Requirements for the electronics deck in the base of a waiter robot. Datum: the robot's axis, x left, y rearwards.
- Clamped between M8 pillars at x ±88, y ±85; the upper pillars' studs pass through it.
- Carries 1.5 kg of units with 2 mm screw ears, on M4 screws: two drivers (x ±110 and ±158, y ±55), computer (x ±69, y 98 and 158), router (x ±51, y 36).
- Main board on M3 standoffs: x ±45, y -80 and -10.
- Cables rise through 22 mm grommets at (±68, -14) and (±22, -105).
- Battery screws below, with 9.5 mm heads, are removed from above at x ±91, y 122 and 158.
- The tyres' inner faces are at x ±175; they can rise past the deck's underside.
- Fuse terminals from y -128 forwards stay open from above.
- Sensor leads pass in front at x ±115, y -198; the charge board's 3.5 mm lead rises past the deck at x 182, y 137.
- 100 a year.

Everything on this deck is screwed down from above, and nobody can hold a nut underneath once it is in. So the deck itself is tapped. In 5 mm steel an M4 thread is longer than its diameter, and a 6 mm screw through a 2 mm ear gets 4 mm of it.

The outline follows the neighbours. It is a disc of 215 mm radius. The sides are cut to 336 mm, so a rising tyre passes 7 mm away, and the corners are rounded to 20 mm radius, which leaves the charge board's lead nearly 14 mm. The front ends at y -121, behind the fuse terminals and some 75 mm behind the sensor leads.

Four 12 mm holes let the battery's screws and their key through, so the deck stays in place when the battery comes out. The pillar holes are 9 mm: the studs clamp the deck, and the weight from above goes from pillar to pillar.

It is a flat mild steel plate, laser cut, drilled, tapped and powder coated. Its weight sits low, where it does no harm.

The part in CadQuery (millimetres):

```python
"""Middle deck. Ends short of the fuse rail, and lets a key through to the battery strap's screws."""

import math

import cadquery as cq

CLEAR = {3: 3.4, 4: 4.5, 5: 5.5, 6: 6.6, 8: 9}
BUSHING_D = 22
PILLARS = (88, 85)
MIDDLE_R, MIDDLE_W, MIDDLE_T, MIDDLE_FRONT, KEY_WAY_D = 215, 336, 5, -121, 12
SIDE_WAY = (68, -14)
FRONT_WAY = (22, -105)
STRAP_Y = 140
STRAP_HOLES = (91, 18)
DRIVER_X = 134
DRIVER_HOLES = (24, 55)
NAVIGATOR_Y = 128
NAVIGATOR_HOLES = (69, 30)
ROUTER_Y = 36
ROUTER_HOLE = 51
BOARD_Y = -45
BOARD_HOLES = (45, 35)


def corners(x, y):
    return [(x, y), (-x, y), (-x, -y), (x, -y)]


def plate(outline, thickness, holes):
    """A flat plate on z = 0, its corners rounded; holes lists a diameter with its places."""
    part = outline.extrude(thickness).edges("|Z").fillet(20)
    for d, places in holes:
        part = part.cut(cq.Workplane("XY").pushPoints(places).circle(d / 2).extrude(thickness))
    return part


STRAP_SCREWS = [(x, STRAP_Y + y) for x, y in corners(*STRAP_HOLES)]
DECK_UNIT_SCREWS = [*[(side * DRIVER_X + x, y) for side in (1, -1) for x, y in corners(*DRIVER_HOLES)],
                    *[(x, NAVIGATOR_Y + y) for x, y in corners(*NAVIGATOR_HOLES)], (ROUTER_HOLE, ROUTER_Y), (-ROUTER_HOLE, ROUTER_Y)]
BOARD_SCREWS = [(x, BOARD_Y + y) for x, y in corners(*BOARD_HOLES)]
DECK_WAYS = [(side * x, y) for x, y in (SIDE_WAY, FRONT_WAY) for side in (1, -1)]

half_w = MIDDLE_W / 2
shoulder_y = math.sqrt(MIDDLE_R**2 - half_w**2)
outline = (
    cq.Workplane("XY")
    .moveTo(-half_w, MIDDLE_FRONT)
    .lineTo(half_w, MIDDLE_FRONT)
    .lineTo(half_w, shoulder_y)
    .threePointArc((0, MIDDLE_R), (-half_w, shoulder_y))
    .close()
)

result = plate(outline, MIDDLE_T, [(CLEAR[8], corners(*PILLARS)), (BUSHING_D, DECK_WAYS), (KEY_WAY_D, STRAP_SCREWS), (4, DECK_UNIT_SCREWS), (3, BOARD_SCREWS)])
```
